Please design the short post that holds up a carrier roller, which keeps the upper run of a rubber track from sagging.

The post stands on a side beam 70 mm wide. The roller's mounting pad, 124 mm long and 70 mm wide, has its underside 71 mm above the beam. The load is up to 1.2 kN downwards when the track pulls hard.

The track's M20 tension screw runs lengthwise, centred over the beam and 36 mm above it. When it is run back, its 30 mm hexagon head comes into the space of the rear posts, and a socket 40 mm across must reach it from the front. Front and rear posts should be the same piece. It lives in mud and is hosed down. 1,200 a year.

Load hardly matters here; access does. The post has to leave a clear way for a 40 mm socket through its middle and still give the roller pad a broad, square seat.

I use 60 × 60 × 4 mm hollow section in mild steel S235, sawn to 71 mm. It fits on the 70 mm beam with 5 mm on each side for a weld. A 42 mm hole goes through the front and rear walls, 36 mm above the beam. That passes the socket with 1 mm all round and leaves about 15 mm of wall below the hole and 14 mm above.

The two side walls stay whole. Together they have 2 × 60 × 4 = 480 mm² of steel, so 1.2 kN is only 2.5 MPa. A stronger steel would gain nothing. The front posts get the hole as well, so there is one piece to stock and none to mix up.

With the foot welded all round, mud and water would stand up to 15 mm deep inside, below the hole. So the front wall has a notch 10 mm wide and 8 mm high in its foot, under the middle of the hole and kept free of weld, which drains the post right down to the beam. That leaves 7 mm of wall between notch and hole, and the side walls stay whole.

The part in build123d (millimetres):

```python
"""Carrier post."""

from build123d import *

def facing(point, normal):
    return Location(Plane(point, z_dir=normal))


CORD_OUT = 17
CORD_IN = 10
LONG_LUG = (348, 280, 35)
ROLLER_D = 150
ROLLER_Z = LONG_LUG[2] + CORD_OUT + CORD_IN + ROLLER_D / 2
CARRIER_Z = 368
FOOT_UP = 33
FOOT_PAD_T = 12
BEAM = (70, 70, 4, 6)
POST = (60, 60, 4, 6)
BEAM_Z = ROLLER_Z + FOOT_UP + FOOT_PAD_T + BEAM[1] / 2
DECK_Z = BEAM_Z + BEAM[1] / 2  # top of the beams
POST_L = CARRIER_Z - FOOT_UP - FOOT_PAD_T - DECK_Z
POST_HOLE = 42
DRAIN = (10, 8)  # notch in the foot of the front wall, kept free of weld: width, height
SCREW_Z = DECK_Z + 36  # axis of the tension screw


def tube_face(size, plane=Plane.XY):
    width, height, wall, radius = size
    with BuildSketch(plane) as face:
        RectangleRounded(width, height, radius)
        RectangleRounded(width - 2 * wall, height - 2 * wall, radius - wall, mode=Mode.SUBTRACT)
    return face.sketch


with BuildPart() as post:
    extrude(tube_face(POST), POST_L)
    with Locations(facing((0, 0, SCREW_Z - DECK_Z), (0, 1, 0))):  # for the tension screw and its socket spanner
        Cylinder(POST_HOLE / 2, POST[1], mode=Mode.SUBTRACT)
    Box(DRAIN[0], POST[1], DRAIN[1], align=(Align.CENTER, Align.MAX, Align.MIN), mode=Mode.SUBTRACT)

result = post.part
```
